- Stops a hinge pin from sliding out of its bore or turning in it. The pin joins a counterbalance rod to a robot's link.
- The pin is 45 mm in diameter, a sliding fit, and its end lies flush with a faced pad on the link.
- The pad reaches 51 mm from the pin's centre to both sides along one line, and 28 mm across it.
- Load: none along the pin in normal work. If the bearing on it seized, friction would turn the pin with up to 140 N m.
- The pin is drawn out from this side for service, with common tools.
- Dusty hall, constant vibration.
- 1,500 a year.

Since pin and pad are flush, one flat plate can lie on both. It is screwed to each: two M8 screws go into the pin, 28 mm apart, and two into the link, 72 mm apart, all on one line. The pin then can neither slide nor turn, and needs no groove or flat.

The screws in the pin work on the shorter lever: 140 N m over 28 mm is 5 kN each. On the edge of a hole in 5 mm plate that is 5,000/(8 × 5) = 125 MPa, well under the yield of S235.

The outline follows the pad, 1 mm inside its edge: a round of 54 mm over the pin and a 28 mm round at each outer screw. Laser cutting makes outline and four 9 mm holes in one step, with nothing to machine afterwards. The screws get thread lock against the vibration.

The part in build123d (millimetres):

```python
"""Keeper plate."""

from collections import namedtuple
from math import acos, atan2, cos, hypot, pi, sin
from build123d import *

LEAD = 0.5
CLEAR = {3: 3.4, 4: 4.5, 5: 5.5, 6: 6.6, 8: 9, 10: 11, 12: 13.5, 16: 17.5, 20: 22, 24: 25}


def spot(frame, x=0, y=0, z=0):
    return [round(v, 4) for v in (frame * Pos(x, y, z)).position]


def way(frame, x=0, y=0, z=0):
    return [round(v, 7) for v in ((frame * Pos(x, y, z)).position - frame.position).normalized()]


Bore = namedtuple("Bore", "at along d depth thread pitch thread_depth reamed countersink", defaults=(0, 0, 0, False, 0))


def drilled(points, z, sense, d, depth, frame=Pos(), reamed=False):
    """Holes that start at height z of the frame and run along its Z (sense 1) or against it (-1)."""
    return [Bore(spot(frame, *p, z), way(frame, z=sense), d, depth, reamed=reamed) for p in points]


def broken(profile):
    """The corners of a profile; a third number at a corner is a chamfer."""
    points = []
    for before, here, after in zip(profile[-1:] + profile, profile, profile[1:] + profile[:1]):
        corner = Vector(here[:2])
        ends = [corner + (Vector(p[:2]) - corner).normalized() * here[2] for p in (before, after)] if here[2:] else [corner]
        points += [(p.X, p.Y) for p in ends]
    return points


def turned(profile, angle=360):
    """A profile of (radius, z) revolved about Z."""
    return Solid.revolve(Face(Wire.make_polygon([(r, 0, z) for r, z in broken(profile)])), angle, Axis.Z)


def cut(*shapes):
    add(list(shapes), mode=Mode.SUBTRACT)


def drill(bores):
    """Cuts holes, each with its drill point, into the part that is being built."""
    tools = []
    for b in bores:
        mouth = [(b.thread / 2, -1), (b.thread / 2, b.thread_depth), (b.d / 2, b.thread_depth)] if b.thread else [(b.d / 2, -1)]
        if b.countersink:
            mouth[:1] = [(b.countersink / 2, -1), (b.countersink / 2, 0), (b.countersink / 2 - LEAD, LEAD)]
        tools.append(Plane(b.at, z_dir=b.along).location * turned([(0, -1), *mouth, (b.d / 2, b.depth), (0, b.depth + 0.3 * b.d)]))
    cut(*tools)


def belt(circles, z=0, inset=0):
    """The outline that wraps circles (x, y, r) counter-clockwise; a negative r is a hollow curve."""
    circles = [(x, y, r - inset) for x, y, r in circles]
    if len(circles) == 1:
        return Face(Wire.make_circle(circles[0][2], Plane((*circles[0][:2], z))))
    spans = list(zip(circles, circles[1:] + circles[:1]))
    normals = [atan2(b[1] - a[1], b[0] - a[0]) - acos((a[2] - b[2]) / hypot(b[0] - a[0], b[1] - a[1])) for a, b in spans]
    edges = []
    for k, (a, b) in enumerate(spans):
        start, end = normals[k - 1], normals[k]
        turn = (end - start) % (2 * pi) - (2 * pi if a[2] < 0 else 0)
        points = [(c[0] + c[2] * cos(t), c[1] + c[2] * sin(t), z) for c, t in ((a, start), (a, start + turn / 2), (a, end), (b, end))]
        edges += [Edge.make_three_point_arc(*points[:3]), Edge.make_line(*points[2:])]
    return Face(Wire(edges))


KEEPER_SHAPE, KEEPER_T = [(36, 0, 14), (0, 0, 27), (-36, 0, 14), (0, 0, 27)], 5
KEEPER_PIN_SCREWS, KEEPER_SCREWS = [(-14, 0), (14, 0)], [(-36, 0), (36, 0)]

with BuildPart() as part:
    extrude(belt(KEEPER_SHAPE), KEEPER_T)
    drill(drilled(KEEPER_SCREWS + KEEPER_PIN_SCREWS, 0, 1, CLEAR[8], KEEPER_T))

result = part.part
```
